Datum: its front edge, when home against the housing.
- Job: squeezes a cord seal and carries the cord clamp.
- Housing neck: 58 × 2 mm male thread from 20.5 to 35.5 mm; in front of it, teeth 55.4 mm across.
- Seal washer: 40 mm bore, 50.5 mm outside; its back face must end at 28.4 mm.
- Locking: M3 × 8 screw in a 4 mm insert, 5 mm long, at 10 mm; its tip reaches 26.5 mm radius.
- Clamp: two opposite jaws, 17 mm wide, centred at 71 mm, sliding across the axis. One is 69 mm long and rests 7.5 mm off the axis. The other is 66.5 mm long and reaches 3.5 mm past the axis towards it. Two M5 screws join them, 25.5 mm either side. Each jaw has two grooves, 3.1 mm wide, at ±12.75 mm.
- Cord up to 36.8 mm; 670 N pull.
- Tightened to 20 N m with a 66 mm spanner. Wet, V0.
- 20,000 a year.

Seal and clamp share one part, so the cord's pull runs from the jaws into the neck thread with no joint between. Toughened V0 nylon, injection moulded, gives the thread and the frame in one shot.

The thread runs on round an inner nose, which ends at 28.4 mm and pushes the washer. The passage through it is 38.5 mm, clear of the thickest cord. The hexagon is 66 mm across flats and 39 mm long. Solid corners would sink and shrink unevenly, so each is cored from the front.

Behind it, a tube and four webs lead to the clamp frame. Its two windows are 17.5 mm wide for the 17 mm jaws, with ribs that enter the jaws' grooves and guide them. Between the windows stays a 4 mm web, with holes for the M5 screws. The windows open outward with draft, so two slides form them. A small boss on one flat holds the locking screw's insert.

CAD program (CadQuery, mm):

```python
"""Gland nut."""

from math import cos, radians, sin, tan
import cadquery as cq

DRAFT = 0.6
WALL = 3
SLOPE = tan(radians(DRAFT))
CORD_R = 19.25  # passes cords of 26.7 to 36.8
SHROUD_L = 67
FLANGE_BACK = SHROUD_L + WALL
REAR_AT = FLANGE_BACK
FLATS = 66
BEAD_TO = 88.5
THREAD_D = 58
SEAT_Z = 108
EDGE = 0.5
GLAND_L = 10
GLAND_SQUEEZE = 3
STEEL_T = 1.9
GLAND_AT = REAR_AT + SEAT_Z
WASHER_AT = GLAND_AT + GLAND_L
NUT_TRAVEL = 18
NUT_AT = REAR_AT + BEAD_TO + NUT_TRAVEL
NUT_R, NUT_L, NUT_BEAD, NUT_MOUTH, NUT_MOUTH_R = 36.7, 95.5, 5, 2, 30.4
HEX_L, HEX_CORNER_R, HEX_BLEND = 39, 36, 6
CORING_R, CORING_FLATS = (31.5, 34.4), 63.6
CORING_W, CORING_L = (17.5, 10), 34  # at mouth and floor
NOSE_Z = WASHER_AT + STEEL_T - GLAND_SQUEEZE + NUT_TRAVEL - NUT_AT  # pushes the washer
TUBE_R, WEB_T = 22.5, 4
TUBE_END = 90
FRAME_Z, WINDOW_Z, WINDOW_W = 58.5, 71, 17.5
PILLAR_X = 7.5
GUIDE_Y, GUIDE_W, GUIDE_H = 12.75, 2.6, 1.3
FLUTES, FLUTE_DEPTH, FLUTE_L = 6, 1.2, 11
LOCK_Z = 10
LOCK_BOSS_R, LOCK_BOSS_H = 3.5, 1.5  # the screw's head seats when its tip is 1.2 deep between the teeth
INSERT_D = 4
NUT_JAW_L, NUT_JAW_Z = 66.5, WEB_T - 2 * PILLAR_X
CLAMP_X = 25.5
CLAMP_HOLE_D = 5.5


def polar(r, angle):
    return r * cos(radians(angle)), r * sin(radians(angle))


def turned(*corners):
    """A solid of revolution about z through corners (r, z) or (r, z, fillet)."""
    outline = cq.Wire.makePolygon([cq.Vector(c[0], 0, c[1]) for c in corners], close=True)
    section = cq.Face.makeFromWires(outline)
    for r, z, radius in (c for c in corners if len(c) == 3):
        corner = min(section.Vertices(), key=lambda v: (v.Center() - cq.Vector(r, 0, z)).Length)
        section = section.fillet2D(radius, [corner])
    return cq.Solid.revolve(section, 360, cq.Vector(0, 0, 0), cq.Vector(0, 0, 1))


def drafted(d, start, end):
    """A boss or core pin along z that is d across at its start and narrows toward its end."""
    return turned((0, start), (d / 2, start), (d / 2 - abs(end - start) * SLOPE, end), (0, end))


def drafted_block(base, width, height, radius, length, draft):
    """A block with rounded corners that rises from the workplane base and narrows toward its end."""
    inset = abs(length) * tan(radians(draft))
    start = cq.Sketch().rect(width, height).vertices().fillet(radius)
    end = cq.Sketch().rect(width - 2 * inset, height - 2 * inset).vertices().fillet(radius - inset)
    return base.placeSketch(start, end.moved(cq.Location((0, 0, length)))).loft()


def hexagon(flats, corner_r):
    corners = [polar(flats / 2 / cos(radians(30)), angle) for angle in range(30, 390, 60)]
    return cq.Sketch().polygon(corners + corners[:1]).circle(corner_r, mode="i")


CLAMP_HOLES = [(side * CLAMP_X, 0, 0) for side in (1, -1)]


def nut_bore():
    # stepped mouth
    floor = HEX_L - WALL
    return turned((0, 0), (NUT_MOUTH_R, 0), (NUT_MOUTH_R, EDGE), (THREAD_D / 2 + EDGE, EDGE), (THREAD_D / 2, NUT_MOUTH),
                  (THREAD_D / 2, floor), (TUBE_R, floor), (TUBE_R - 0.2, NOSE_Z),
                  (CORD_R + 0.35, NOSE_Z), (CORD_R, FRAME_Z + WALL), (CORD_R + 0.35, TUBE_END, 2.2), (TUBE_R, TUBE_END), (0, NUT_L))


def clamp_window(far):
    """One jaw's window with its guide ribs; the far one reaches in between the pillars, the near one has the screw holes."""
    sill = cq.Plane((PILLAR_X, 0, WINDOW_Z), (0, 1, 0), (1, 0, 0))
    window = drafted_block(cq.Workplane(sill), 2 * NUT_R + WALL, WINDOW_W, 1, NUT_R, -DRAFT)
    if far:  # room for the nut jaw
        window = window.union(drafted_block(cq.Workplane(sill), NUT_JAW_L + 1, WINDOW_W, 1, NUT_JAW_Z, DRAFT))
    else:
        for hole in CLAMP_HOLES:
            pin = drafted(CLAMP_HOLE_D + 0.2, 0, -WEB_T)
            window = window.union(cq.Workplane(obj=pin.moved(sill.location * cq.Location(hole))))
    for y in (GUIDE_Y, -GUIDE_Y):
        base = cq.Workplane(sill).transformed(offset=(y, WINDOW_W / 2, NUT_JAW_Z))
        window = window.cut(drafted_block(base, GUIDE_W, 2 * GUIDE_H, 0.8, NUT_R + WALL, DRAFT))
    return window.rotate((0, 0, 0), (0, 0, 1), 180 * far)


windows = [clamp_window(far) for far in (False, True)]
floor, bell_z, rim_r = HEX_L - WALL, WINDOW_Z + WINDOW_W / 2, NUT_R - FLUTE_DEPTH - 2.5

# hexagon and four webs
part = cq.Workplane(
    obj=turned((0, 1), (HEX_CORNER_R + 0.1, 1), (HEX_CORNER_R + 0.1, HEX_L - 0.5, 2), (0, HEX_L + 1.5))
)
web_l = FRAME_Z + 1 - floor
root, tip = (WEB_T + 0.5) / 2, (WEB_T + 0.5) / 2 - NUT_R * SLOPE
part = part.union(cq.Workplane("XY", origin=(0, 0, floor)).rect(WEB_T - 0.5, 2 * NUT_R).extrude(web_l))
part = part.union(
    cq.Workplane("XY", origin=(0, 0, floor))
    .polyline([(0, -root), (NUT_R, -tip), (NUT_R, tip), (0, root), (-NUT_R, tip), (-NUT_R, -tip)])
    .close()
    .extrude(web_l)
)
outline = hexagon(FLATS, HEX_CORNER_R).reset().vertices().fillet(HEX_BLEND)
part = part.intersect(cq.Workplane("XY").placeSketch(outline).extrude(NUT_L))

# front bead, tube, clamp frame and end ring
part = part.union(cq.Workplane(obj=turned(
    (0, 0), (NUT_R, 0, 1.5), (NUT_R, NUT_BEAD, 2.5), (TUBE_R, NUT_BEAD + 0.5), (TUBE_R, FRAME_Z), (NUT_R, FRAME_Z + 0.5, 1),
    (NUT_R, NUT_L - FLUTE_L), (NUT_R - 0.2, NUT_L, 0.8), (rim_r + 0.2, NUT_L, 0.8), (rim_r, bell_z + WALL, 1),
    (TUBE_R, bell_z + WALL, 1), (TUBE_R - 0.2, TUBE_END), (0, TUBE_END))))
flute_r = NUT_R - FLUTE_DEPTH - 0.2
flute_core = turned((0, NUT_L - FLUTE_L), (flute_r + FLUTE_L * tan(radians(1)), NUT_L - FLUTE_L), (flute_r, NUT_L), (0, NUT_L))
flute = (
    cq.Workplane("XY", origin=(0, 0, NUT_L))
    .polyline([(0, 0), polar(NUT_R + WALL, -90 / FLUTES), polar(NUT_R + WALL, 90 / FLUTES)])
    .close()
    .extrude(-FLUTE_L, taper=1)
    .cut(cq.Workplane(obj=flute_core))
)
for i in range(FLUTES):
    part = part.cut(flute.rotate((0, 0, 0), (0, 0, 1), i * 360 / FLUTES))
part = part.cut(cq.Workplane(obj=nut_bore()))

# the hexagon's corners are cored
sections = []
for z, width in zip((0, CORING_L), CORING_W):
    section = (
        hexagon(CORING_FLATS - 2 * z * SLOPE, CORING_R[1] - z * SLOPE)
        .circle(CORING_R[0] + z * SLOPE, mode="s")
        .push([(0, NUT_R / 2)])
        .rect(width, NUT_R, mode="i")
        .reset()
        .vertices("not >Y")
        .fillet(0.5)
    )
    sections.append(section.moved(cq.Location((0, 0, z))))
blade = cq.Workplane("XY").placeSketch(*sections).loft()
for i in range(6):
    part = part.cut(blade.rotate((0, 0, 0), (0, 0, 1), i * 60))
for window in windows:
    part = part.cut(window)

# boss for the locking screw's insert
boss = cq.Solid.makeCone(
    LOCK_BOSS_R + 1, LOCK_BOSS_R, LOCK_BOSS_H, cq.Vector(FLATS / 2, 0, LOCK_Z), cq.Vector(1, 0, 0)
)
part = part.union(cq.Workplane(obj=boss))
part = part.cut(cq.Workplane("YZ", origin=(FLATS / 2, 0, LOCK_Z)).circle(INSERT_D / 2).extrude(2 * WALL, both=True))

result = part
```
